When a boat's sprung deck pitches and rolls together, a stock rubber buffer under each corner must land on the hull's rail before other parts touch. The buffer is 36 mm across and 54 mm high with an M6 × 16 stud, and its tip has to stand 94 mm below the underside of a welded 6061 frame tube, which is 50 mm wide with 4 mm corner radii. Provide what joins the two, for 3.5 kN along the buffer's axis, salt spray and 48 pieces a year.

The buffer is 40 mm too short to reach from the tube, so the piece is a plain post of that length. I saw it from 35 mm round 6061 bar, the alloy of the tube it is welded to.

The diameter suits both neighbours. It backs nearly the whole 36 mm buffer, and it fits on the tube's 42 mm flat with 3.5 mm left at each side before the corners begin, so the weld has a flat face to start on.

An M6 hole runs along the axis for the stud. It goes right through, so the drilling needs no depth stop. Strength doesn't set the size: 3,500 N on about 930 mm² is under 4 MPa.

CAD program (build123d, mm):

```python
"""Buffer seat, drawn upside down: z = 0 is the end welded to the tube's underside, and the buffer screws in at z = 40."""

from functools import cache
from build123d import *

BUFFER_SEAT_D = 35
BUFFER_SEAT_L = 40
Z = Vector(0, 0, 1)
FOOTED = (Align.CENTER, Align.CENTER, Align.MIN)


def peg(d, start, way, length, mode=Mode.ADD):
    """A round boss from start along way."""
    with Locations(Plane(origin=start, z_dir=way)):
        Cylinder(d / 2, length, align=FOOTED, mode=mode)


def drill(d, spots, start, depth):
    """Holes straight down from the height start."""
    with Locations(*[(x, y, start - depth) for x, y in spots]):
        Cylinder(d / 2, depth, align=FOOTED, mode=Mode.SUBTRACT)


@cache
def make_buffer_seat():
    with BuildPart() as p:
        peg(BUFFER_SEAT_D, (0, 0, 0), Z, BUFFER_SEAT_L)
        drill(6, [(0, 0)], BUFFER_SEAT_L, BUFFER_SEAT_L)  # M6
    return p.part


result = make_buffer_seat()
```
